Cover for the hub of a crop-spraying drone. It keeps rain and spray off the electronics, sits in rotor wash and sun, and comes off for service. 200 a year.

Datum: hub axis, z = 0 at the arms' axes, front at -y.
- It stands over an octagonal lower plate, 400 mm across flats, top face at z = -28.
- Electronics reach z = 51, their leads z = 65.
- Eight root blocks at 22.5° + n x 45°, 50 mm wide, start at radius 130. Their screw heads reach 25.3 mm each side of the arm's line, above a plate whose top is z = 30.
- Arms fold upright at radius 168, with a 48 mm collar. The cover stays on.
- Four brackets with M4 nuts at z = -5, on the diagonal flats, 34 mm off their middles, toward the x axis; faces lean in 3°, 199 mm from the axis.
- Front: camera and two lamps at z = -5, within x = ±35, on an upright panel 92 mm wide, with its face at y = -196 and its top at z = 18.
- A 14 mm mast foot passes at (0, -164), a 6.5 mm plug at (22, -152).

At 200 a year a large thin shell suits vacuum forming, which needs one raised tool. ASA stands sun without paint. The wall is 2 mm, and the skirt leans 3°, which releases it from the tool and matches the brackets.

The folding arms shape the rest. Over each root a channel runs outward, with its floor 1 mm above the upper plate, so an arm can stand up with the cover on. A slot 53 mm wide is routed from radius 124 outward. At 51.2 mm it would clear the screw heads by only 0.3 mm a side, the root blocks by 0.6 mm and the collar by 1.6 mm. A routed edge on a formed shell can stray by 0.5 mm, and the floor would then land on the heads. The width of 53 mm leaves 1.2 mm at the heads, 1.5 mm at the blocks and 2.5 mm at the collar, and lets the cover drop straight over the spread arms. Spray can enter there, and through the 1 mm gap under the floor it would reach the electronics. So a strip of soft closed-cell foam, 3 mm wide and 2 mm thick, is glued under the floor round each slot, out to the upper plate's edge, and squeezed on the plate; the cover is pressed down while its screws are tightened. The plug's 8 mm hole would let in rain, and is closed by a slit rubber grommet round the lead. The mast's 16 mm hole leaves 1 mm open all round the foot, which is closed by a soft closed-cell foam ring with a 13 mm bore, glued under the cover, which grips the foot. Beyond the upper plate's edge the slots stay open beside the blocks, and mist can still come round that edge, so the electronics' designer is asked for a protective coating on the boards too.

Between the channels, eight sloping facets fall from a crown at z = 73 inside, 8 mm above the highest lead. Each has a shallow raised rib.

The front window is 82 mm wide and open below. The panel behind it overlaps it by 5 mm at the sides and the top, but doesn't close it: the skirt leans, and stands 1.6 mm in front of the panel at the panel's top and 4 mm at the skirt's foot, so spray could pass round the panel. Along the panel's sides and top a strip of soft closed-cell foam, 5 mm wide, is therefore glued on behind the skirt: 3 mm thick above z = 5, and 5 mm thick below. The bracket holes are 5.5 mm for M4 screws, which takes up the scatter of forming. The model below is the bare shell, without the foam strips, the foam ring and the grommet.

The part in build123d (millimetres):

```python
"""Canopy."""

import functools
import math
from build123d import *

ARMS = 8
ARM_ANGLES = [360 / ARMS * (k + 0.5) for k in range(ARMS)]  # the arms' directions, counted from +x
CLEAR = {3: 3.4, 4: 4.3, 5: 5.5, 6: 6.6}  # clearance holes
PLATE_T = 3
HUB_LOW, HUB_HIGH = -28, 27  # the plates' inner faces
DIAGONALS = (45, 135, 225, 315)
CANOPY_WALL, CANOPY_LOW, CANOPY_TOP, CANOPY_FLAT, CANOPY_CROWN, CANOPY_EDGE, CANOPY_DRAFT = 2, -27, 73, 200, 68, 3, 3
PETAL_SHOULDERS = {-90: 50, -45: 46, -135: 46, 0: 42, 180: 42, 45: 39, 135: 39, 90: 42}
PETAL_RIB = (102, 175, 6, 16, 3)  # from, to, half widths there, height
CHANNEL_FLOOR, CHANNEL_W, CHANNEL_FOOT, CHANNEL_HEAD = HUB_HIGH + PLATE_T + 1, 59, 118, 80
SLOT_W, SLOT_FROM, SLOT_CORNER = 53, 124, 8.5  # leaves a ledge 3 wide under the floor, for a foam strip
WINDOW_W, WINDOW_TOP, WINDOW_CORNER = 82, 13, 10
BRACKET_OFFSET = 34
CANOPY_SCREW_Z = -5
MAST_Y = -164
MAST_FOOT_D = 14
MAST_HOLE = MAST_FOOT_D + 2  # a foam ring under the cover closes the gap
ANTENNA_LEAD_AT = (22, -152)
ANTENNA_LEAD_HOLE = 8  # passes the plug; a slit grommet closes it round the lead


def outline(points, plane=Plane.XZ):
    """A closed sketch through the points."""
    with BuildSketch(plane) as sketch:
        with BuildLine():
            Polyline(*points, close=True)
        make_face()
    return sketch.sketch


def petal_plane(angle):
    """The sloping top of the canopy's petal that faces this way; its x runs outward."""
    shoulder = PETAL_SHOULDERS[angle]
    reach = CANOPY_FLAT - (shoulder - CANOPY_LOW) * math.tan(math.radians(CANOPY_DRAFT))
    fall = math.degrees(math.atan2(CANOPY_TOP - shoulder, reach - CANOPY_CROWN))
    return Plane(Rot(0, 0, angle) * Pos(CANOPY_CROWN, 0, CANOPY_TOP) * Rot(0, fall, 0))


def petal_rib(grow):
    start, end, narrow, wide, high = PETAL_RIB
    spread = grow * math.tan(math.radians(45 / 2))
    half = [(start - CANOPY_CROWN - spread, narrow + spread), (end - CANOPY_CROWN + spread, wide + spread)]
    with BuildPart() as rib:
        with BuildSketch(Plane.XY.offset(grow - 0.5)) as foot:
            add(outline([(x, -y) for x, y in half] + half[::-1], Plane.XY))
            fillet(foot.vertices(), high + 2 + spread)
        extrude(amount=high, taper=45)
        fillet(rib.edges().group_by(Axis.Z)[-1], CANOPY_EDGE + grow)
    return rib.part


@functools.cache
def canopy_form(grow):
    """The canopy's inside, which is the face of its former, or with grow its outside."""
    floor, top, foot = CHANNEL_FLOOR + grow, CANOPY_TOP + 2 * CANOPY_WALL, CHANNEL_W / 2 - grow
    head = foot + (top - floor) * math.tan(math.radians(CANOPY_DRAFT))
    with BuildPart() as channel:  # an arm stands in it when folded
        extrude(outline([(-foot, floor), (foot, floor), (head, top), (-head, top)], Plane.YZ), amount=CANOPY_FLAT + CHANNEL_W)
        split(bisect_by=Plane((CHANNEL_FOOT, 0, CHANNEL_FLOOR), z_dir=(top - CHANNEL_FLOOR, 0, CHANNEL_FOOT - CHANNEL_HEAD)).offset(grow))
    with BuildPart() as form:
        with BuildSketch(Plane.XY.offset(CANOPY_LOW)):
            RegularPolygon(CANOPY_FLAT + grow, ARMS, major_radius=False, rotation=ARM_ANGLES[0])
        extrude(amount=CANOPY_TOP + grow - CANOPY_LOW, taper=CANOPY_DRAFT)
        for angle in PETAL_SHOULDERS:
            split(bisect_by=petal_plane(angle).offset(grow), keep=Keep.BOTTOM)
        with PolarLocations(0, ARMS, ARM_ANGLES[0]):
            add(channel.part, mode=Mode.SUBTRACT)
        walls = form.faces().filter_by(lambda face: 0 < face.normal_at().Z < 0.1)
        ramps = form.faces().filter_by(lambda face: 0.5 < face.normal_at().Z < 0.8)
        shoulders = {e for e in walls.edges() if e.center().Z > floor + 1 and not 0.4 < abs((e % 0.5).Z) < 0.9}
        sills = {e for e in walls.edges() if abs(e.center().Z - floor) < 0.01 and e.center().length > CANOPY_FLAT}
        fillet(shoulders | sills | {e for e in ramps.edges() if e.center().Z > CANOPY_TOP - 8}, CANOPY_EDGE + grow)
        with Locations(*[petal_plane(angle) for angle in PETAL_SHOULDERS]):
            add(petal_rib(grow))
    return form.part


def bracket_place(angle, side):
    """On the lower plate, under the outer face of a canopy bracket's upright; x points outward."""
    return Rot(0, 0, angle) * Pos(CANOPY_FLAT + (CANOPY_LOW - HUB_LOW) * math.tan(math.radians(CANOPY_DRAFT)), side * BRACKET_OFFSET, HUB_LOW)


def canopy_screw_place(angle, side):
    """On the canopy's outer face; z points outward."""
    return bracket_place(angle, side) * Rot(0, -CANOPY_DRAFT, 0) * Pos(CANOPY_WALL, 0, CANOPY_SCREW_Z - HUB_LOW) * Rot(0, 90, 0)


BRACKETS = list(zip(DIAGONALS, (-1, 1, -1, 1)))

with BuildPart() as canopy:
    add(canopy_form(CANOPY_WALL))
    add(canopy_form(0), mode=Mode.SUBTRACT)
    with BuildSketch(Plane.XY.offset(CANOPY_LOW)):
        with PolarLocations(SLOT_FROM + CANOPY_FLAT / 2, ARMS, ARM_ANGLES[0]):
            RectangleRounded(CANOPY_FLAT, SLOT_W, SLOT_CORNER)
        with Locations((0, MAST_Y)):
            Circle(MAST_HOLE / 2)
        with Locations(ANTENNA_LEAD_AT):
            Circle(ANTENNA_LEAD_HOLE / 2)
    extrude(amount=2 * CANOPY_TOP, mode=Mode.SUBTRACT)
    with BuildSketch(Plane.XZ.offset(CANOPY_FLAT)):
        with Locations((0, WINDOW_TOP - WINDOW_W / 2)):
            RectangleRounded(WINDOW_W, WINDOW_W, WINDOW_CORNER)
    extrude(amount=10, both=True, mode=Mode.SUBTRACT)
    with Locations(*[canopy_screw_place(*b) for b in BRACKETS]):
        Hole(CLEAR[5] / 2, 2 * CANOPY_WALL)

result = canopy.part
```
